All control gear of a router is wired on the bench and then put into the cabinet as one unit. Design its carrier. x is from the cabinet's centre, z from its underside.

Inside, the cabinet spans x = ±610, z = 2 to 426. Two air filters are already on its right wall, from z = 160 to 410; their screw heads reach in to x = 592. Screw heads on the left wall reach in to x = -605. Six 20 mm pillars on its rear wall take M6 screws at x = -575, 0, 575 and z = 78, 396. Cable openings and their nuts in that wall reach up to z = 61.

Each device has two M4 screws, one above the other (x, z of middle; spacing): resistor -555, 260; 194. Controller -460, 300; 134. Drives -340, -260, -180, -100, 300; 174. Inverter 30, 245; 264. Supply 290, 305; 139. Relay 345, 305; 114. Monitor 140, 165; 114. Contactors 395, 465, 305; 99. Breaker 540, 305; 99. Filter 450, 150; 114. Terminals 280, 150; 64.

A board on four press-in standoffs (4.2 mm holes, 110 x 90) centres on 180, 300. An M5 earth stud goes at 385, 105. The gear weighs 15 kg; drives and filter need a good earth.

Drives and filter earth best through their own feet, so the surface must conduct. I use galvanised DX51D and leave it unpainted.

The plate is flat, laser-cut and 4 mm thick. The thickness comes from the thirty M4 threads: 4 / 0.7 gives 5.7 turns, where 2 mm sheet would give fewer than three. Tapping the plate itself saves thirty nuts that nobody could reach once it is in the cabinet.

It is 1180 wide, so its ends are at x = ±590. On the way in, 2 mm stays free beside the filters' screws on the right and 15 mm on the left, so it is kept to the left until it is past the filters. The lower edge is at z = 65, just above the cable openings, and cables pass under it to the front. The top is at z = 408.

Six 7.5 mm holes take the M6 pillar screws and allow for the spread of a folded and welded cabinet. The standoffs and the earth stud are pressed into plain holes.

The part in CadQuery (millimetres):

```python
"""Gear plate."""

import cadquery as cq

PANEL_HOLE = {5: 6.5, 6: 7.5}  # wide enough for the tolerance of folded, welded and long jig-drilled work


def both(half, middle=0):
    """Two values, one to each side of a middle."""
    return (middle - half, middle + half)


def row(count, pitch, middle=0):
    """Evenly spaced values about a middle."""
    return tuple(middle + (k - (count - 1) / 2) * pitch for k in range(count))


def grid(*axes):
    """The points at all the given x and z."""
    xs, zs = (a if isinstance(a, tuple) else (a,) for a in axes)
    return [(x, z) for x in xs for z in zs]


GEAR_W = 1180
GEAR_Z = (65, 408)
GEAR_T = 4
GEAR_SCREWS = grid(row(3, 575), (78, 396))
ENTRY_X = (-220, 300)
EARTH_X = 385
EARTH_Z = 105
DEVICES = {  # width, height, depth; x and z of each copy
    "Braking resistor": ((50, 180, 30), [(-555, 260)]),
    "Motion controller": ((100, 120, 90), [(-460, 300)]),
    "Servo drive": ((60, 160, 150), [(x, 300) for x in row(4, 80, ENTRY_X[0])]),
    "Spindle inverter": ((140, 250, 170), [(30, 245)]),
    "Power supply": ((60, 125, 115), [(290, 305)]),
    "Safety relay": ((23, 100, 115), [(345, 305)]),
    "Standstill monitor": ((23, 100, 115), [(140, 165)]),
    "Contactor": ((55, 85, 95), [(395, 305), (465, 305)]),
    "Circuit breaker": ((72, 85, 75), [(540, 305)]),
    "Line filter": ((90, 100, 80), [(450, 150)]),
    "Terminal row": ((160, 50, 60), [(280, 150)]),
}
DEVICE_EAR = 7
STANDOFF_D = 4.2
IO_BOARD_AT = (180, 300)
IO_BOARD_SCREWS = grid(both(55, IO_BOARD_AT[0]), both(45, IO_BOARD_AT[1]))

DEVICE_SCREWS = [point for (_, h, _), places in DEVICES.values() for x, z in places for point in grid(x, both(h / 2 + DEVICE_EAR, z))]

result = (
    cq.Workplane("XZ")
    .center(0, sum(GEAR_Z) / 2)
    .rect(GEAR_W, GEAR_Z[1] - GEAR_Z[0])
    .extrude(-GEAR_T)
    .edges("|Y")
    .fillet(5)
    .center(0, -sum(GEAR_Z) / 2)
    .pushPoints(GEAR_SCREWS)
    .hole(PANEL_HOLE[6])
    .pushPoints(DEVICE_SCREWS)
    .hole(4)
    .pushPoints([(EARTH_X, EARTH_Z)])
    .hole(5)
    .pushPoints(IO_BOARD_SCREWS)
    .hole(STANDOFF_D)
)
```
